The stem carries a wafer dryer's rotor in the motor hub. A bolt inside it pulls the rotor home. Datum: rotor axis and the disc's inner face.

- Disc: 8 mm thick, 20 mm hole; joined for good.
- Hub: 49 mm face at z = 21.5, 18 mm bore beyond it.
- Dowel, 6 x 14 mm, at radius 17.5, pressed into the stem and standing 5 mm out of it, into the hub's slot. Braking torque 5 N m.
- Bolt, pushed in from z = 0: head 11.85 mm, with an O-ring 12.8 mm across in its groove, before the bore squeezes it; shank 7.94 mm. The head must seat at z = 23.5 and pulls 6.5 kN.
- The O-ring, on an 8.8 mm groove with 2 mm cord, needs 15 to 25% squeeze.
- A plastic tip with a 12.1 mm spigot, 9 mm long, presses into the far end, which lies at z = 49.
- Front run-out of the finished rotor: 0.25 mm at most.
- Deionized water at the disc end. 200 a year.

All the fits but the dowel's share one axis, so the stem is turned from 316L bar. Welding it into the disc will pull it, and run-out matters, so journal and collar keep stock and are ground after welding, when the bore is reamed too.

A 19.96 mm pilot fills the disc's hole. The collar is 49 mm across and 13.5 thick. The dowel's hole is 9 mm deep, reamed to 5.98 for a press fit, and leaves nearly 3 mm below its drill point. The journal is 17.98 mm, for a close sliding fit.

The seal bore is 12 mm, which squeezes the O-ring by 20%. Its mouth opens to 13.2 mm over 2 mm, so the ring enters without being cut. At z = 23.5 the bore steps down to 8.2 and forms the bolt's seat. Between seat and collar the bolt stretches a 141 mm² wall: 46 MPa.

The far end has a 12 mm socket, 10 deep, for the tip. It leaves a 3 mm wall.

The part in OpenSCAD (millimetres):

```openscad
// Drive stem.

$fn = 96;

DISC_T = 8;
EDGE = 0.5;  // chamfer of round edges
CSK = 0.4;  // chamfer of drilled holes
STEM_D = 18;
STEM_L = 49;
SEAL_BORE = 12;
STEM_PLAY = 0.02;  // in the motor hub
JOURNAL_D = STEM_D - STEM_PLAY;
ROOT_R = 0.5;
PILOT_D = 20;  // goes through the disc; its seal weld is dressed flush
PILOT_PLAY = 0.04;
SEAL_MOUTH = 13.2;  // lead-in for the O-ring
SEAL_LEAD = 2;  // its length
COLLAR_D = 49;  // seats on the motor hub
COLLAR_Z = 21.5;
PIN_D = 6;
PIN_R = 17.5;
PIN_DEPTH = 9;
PIN_DRILL = 5.8;
PIN_REAM = 5.98;  // reamed under size for the m6 dowel
TIP_H = 4.5;
TIP_SEAT_D = 12;
TIP_SEAT_DEPTH = 10;
BOLT_BORE = 8.2;
HEAD_L = 11.5;
SHANK_L = 40;
BOLT_L = HEAD_L + SHANK_L;
BOLT_Z = STEM_L + TIP_H - BOLT_L;
BOLT_TRAVEL = 10;  // 1.15 diameters of full thread in the retainer
SEAL_DEPTH = BOLT_Z + HEAD_L + BOLT_TRAVEL;
POINT = 0.3;  // height of a drill's point, in diameters
eps = 0.01;

// Half section of the turned stem, with its bores.
module section() {
    pilot_r = (PILOT_D - PILOT_PLAY) / 2;
    collar_r = COLLAR_D / 2;
    journal_r = JOURNAL_D / 2;
    tip_r = TIP_SEAT_D / 2;

    polygon(concat(
        // pilot and collar
        [
            [SEAL_MOUTH / 2, 0],
            [pilot_r - EDGE, 0],
            [pilot_r, EDGE],
            [pilot_r, DISC_T],
            [collar_r, DISC_T],
            [collar_r, COLLAR_Z - EDGE],
            [collar_r - EDGE, COLLAR_Z]
        ],
        // root fillet of the journal
        [for (a = [270 : -5 : 180])
            [journal_r + ROOT_R + ROOT_R * cos(a), COLLAR_Z + ROOT_R + ROOT_R * sin(a)]],
        // journal, then down the bores
        [
            [journal_r, STEM_L - EDGE],
            [journal_r - EDGE, STEM_L],
            [tip_r + EDGE, STEM_L],
            [tip_r, STEM_L - EDGE],
            [tip_r, STEM_L - TIP_SEAT_DEPTH],
            [BOLT_BORE / 2, STEM_L - TIP_SEAT_DEPTH],
            [BOLT_BORE / 2, SEAL_DEPTH],
            [SEAL_BORE / 2, SEAL_DEPTH],
            [SEAL_BORE / 2, SEAL_LEAD]
        ]
    ));
}

// Reamed and countersunk hole for the dowel, down from z = 0, with its drill point.
module pin_hole() {
    csk_r = PIN_D / 2 + CSK;

    rotate_extrude()
        polygon([
            [0, -PIN_DEPTH - POINT * PIN_DRILL],
            [PIN_DRILL / 2, -PIN_DEPTH],
            [PIN_REAM / 2, -PIN_DEPTH],
            [PIN_REAM / 2, PIN_REAM / 2 - csk_r],
            [csk_r + eps, eps],
            [0, eps]
        ]);
}

difference() {
    rotate_extrude() section();
    translate([0, -PIN_R, COLLAR_Z]) pin_hole();
}
```
